To free a reel's spool, a sliding piece lifts the yoke that holds the pinion. Datum: pinion axis and bridge face; X toward the lever, heights off the bridge; mm.

- An eccentric's 3 mm pin, at heights up to 1.2, moves from X 29 to 23. Its Y swings between 3.3 and 4.5.
- Yoke: its underside is at 2.6 and must rise 3.2. Between Y ±8 and ±13 it spans X -3.5 to 1. Springs press it down with 3 N, rising to 7.
- With the spool free, the yoke must rest without pushing the slide back.
- Guide: a pocket 22.6 wide. The yoke's own pocket crosses it at X ±4.2, and nothing may catch there.
- A 9.6 pinion collar passes through the middle.
- A gear of radius 16 turns about X -20.4, from height 3.3 up; a ratchet of radius 10.5 turns below it.
- Greased, salt air; 20,000 a year.

The slide needs a thin floor under the eccentric and tall ramps under the yoke. One strip of 1 mm C260 brass does both, stamped in a progressive die with its two sides bent up.

The sides stand 22 mm apart outside, so the pocket guides them. Each rises at 35° from 2.6 to 5.8 mm, which lifts the yoke 3.2 within the 6 mm stroke. A flat follows, where the yoke rests with no force pushing the slide back.

The sides run from X -5 to 11. At either end of the stroke they still span the yoke's pocket, so no corner can drop into it. Their low heels, 2.6 high, pass under the gear with 0.7 to spare.

The legs leave an 11 mm gap, open at one end, for the collar. A cross slot 3.15 wide takes the pin and allows for its swing in Y. The 3 mm hole is the die's pilot.

The part in CadQuery (millimetres):

```python
"""Jack. Its sides stand on edge, as ramps that end in a flat, on which the yoke rests in free spool.
They span the yoke's pocket over the whole travel, so that no corner can catch in it."""

from math import cos, radians, sin, tan
import cadquery as cq

yoke_z = 2.6
jack_t, jack_bend, jack_w, jack_gap, jack_heel, jack_neck, jack_bar = 1, 0.8, 22, 11, -5, 8.5, (11.5, 16)
ramp_x, ramp_end, ramp_angle, lift = 1.3, 11, 35, 3.2
eccentric_x = 26
throw_r = 4.5
throw_pin = 3
throw = 42
jack_travel = 2 * throw_r * sin(radians(throw))

jack_root = jack_w / 2 - jack_t - jack_bend
ramp_edge = [(jack_heel, yoke_z), (ramp_x, yoke_z), (ramp_x + lift / tan(radians(ramp_angle)), yoke_z + lift), (ramp_end - 2.5, yoke_z + lift), (ramp_end, yoke_z)]

# The jack in the flat, up to the bends
slot_x = eccentric_x + jack_travel / 2
side = [(jack_bar[0], jack_gap / 2), (jack_heel, jack_gap / 2), (jack_heel, jack_root), (ramp_end, jack_root), (ramp_end, jack_neck)]
head = [(slot_x + 4, jack_neck), (slot_x + 4, -0.6), (jack_bar[1], -0.6), (jack_bar[1], -jack_neck)]
flat = (
    cq.Workplane("XY")
    .polyline([(x, -y) for x, y in side[::-1]] + side + head)
    .close()
    .extrude(jack_t)
    .edges("|Z")
    .filter(lambda e: abs(abs(e.Center().y) - jack_root) > 0.01)
    .fillet(0.5)
)
flat = (
    flat.pushPoints([(slot_x, (throw_r + throw_r * cos(radians(throw))) / 2)])
    .slot2D(2.4 + throw_pin + 0.15, throw_pin + 0.15, 90)
    .cutThruAll()
)
flat = flat.pushPoints([(jack_bar[1] + 3, 4)]).circle(1.5).cutThruAll()  # the die's pilot hole

y, top = jack_w / 2, yoke_z + lift
angle = (
    cq.Workplane("YZ")
    .moveTo(jack_root - 0.5, 0)
    .lineTo(jack_root, 0)
    .tangentArcPoint((y, jack_t + jack_bend), relative=False)
    .lineTo(y, top)
    .lineTo(y - jack_t, top)
    .lineTo(y - jack_t, jack_t + jack_bend)
    .tangentArcPoint((jack_root, jack_t), relative=False)
    .lineTo(jack_root - 0.5, jack_t)
    .close()
    .extrude(jack_w, both=True)
    .mirror("XZ", union=True)
)
ramp = (
    cq.Workplane("XZ")
    .polyline([(jack_heel, 0), *ramp_edge, (ramp_end, 0)])
    .close()
    .extrude(jack_w, both=True)
    .edges("|Y")
    .filter(lambda e: e.Center().z > 0.01)
    .fillet(0.5)
)

result = angle.intersect(ramp).union(flat)
```
